A small truss on a field robot holds the point where two levelling actuators push against each other. Upright struts keep that point from tipping. Each strut joins two parallel M6 cross bolts, one 113 mm straight above the other.

Requirements, measured from the bolt centres:

- At each end an M6 eye bolt to DIN 444 sits on the cross bolt. Its eye is 14 mm across and 7 mm thick, and its shank ends 30 mm from the eye's centre.
- Flat plates lie against one face of the eyes. They reach 10 mm below the upper bolt and 12.5 mm above the lower one.
- Load along the strut: 1.3 kN, push or pull.
- The length must be adjustable at assembly, then locked.
- Outdoors, dry and dusty.
- Four a year.

Only a straight push or pull acts here, so a round bar with a thread in each end does the job. Sawn 6061-T6 bar needs no fixture for four pieces.

The bar is 78 mm long, so its ends stand 17.5 mm from the bolt centres. That clears the plates by 5 mm at the lower end and 7.5 mm at the upper, and a 14 mm bar can overlap their plane. It also leaves room for a thin lock nut on each shank.

Each shank enters 12.5 mm, about twice its diameter. The threads are 18 mm deep, so there is spare depth for adjustment.

The 14 mm diameter gives the lock nut, 11.5 mm over its corners, a full seat and leaves 4 mm of wall round the thread. Stress there is 1,300 N / 126 mm² = 10 MPa. The M6 shank, at 65 MPa, is the weaker member.

The model, in CadQuery:

```python
"""Strut. z runs along the bar from one end face, which stands 17.5 mm from the centre of that end's bolt."""

import math
import cadquery as cq

PITCH = {2: 0.4, 3: 0.5, 4: 0.7, 5: 0.8, 6: 1, 8: 1.25, 10: 1.5, 12: 1.75, 16: 2}
STRUT_TOP, STRUT_FOOT, STRUT_D = (29, 459), (29, 346), 14
EYE_OUT = 17.5


def tap(d, depth):
    """Blind threads of this depth; the core hole runs two pitches further."""
    core, end = round(d - PITCH[d], 1), depth + 2 * PITCH[d]
    return (
        cq.Workplane("XZ")
        .polyline([
            (0, 0),
            (d / 2, 0),
            (d / 2, depth),
            (core / 2, depth),
            (core / 2, end),
            (0, end + 0.3 * core),
        ])
        .close()
        .revolve(360, (0, 0), (0, 1))
    )


d = STRUT_D
length = round(math.dist(STRUT_TOP, STRUT_FOOT)) - 2 * EYE_OUT
thread = 6
depth = 18

threads = tap(thread, depth)
rod = (
    cq.Workplane("XY")
    .circle(d / 2)
    .extrude(length)
    .cut(threads)
    .cut(threads.mirror("XY", (0, 0, length / 2)))
)

result = rod
```
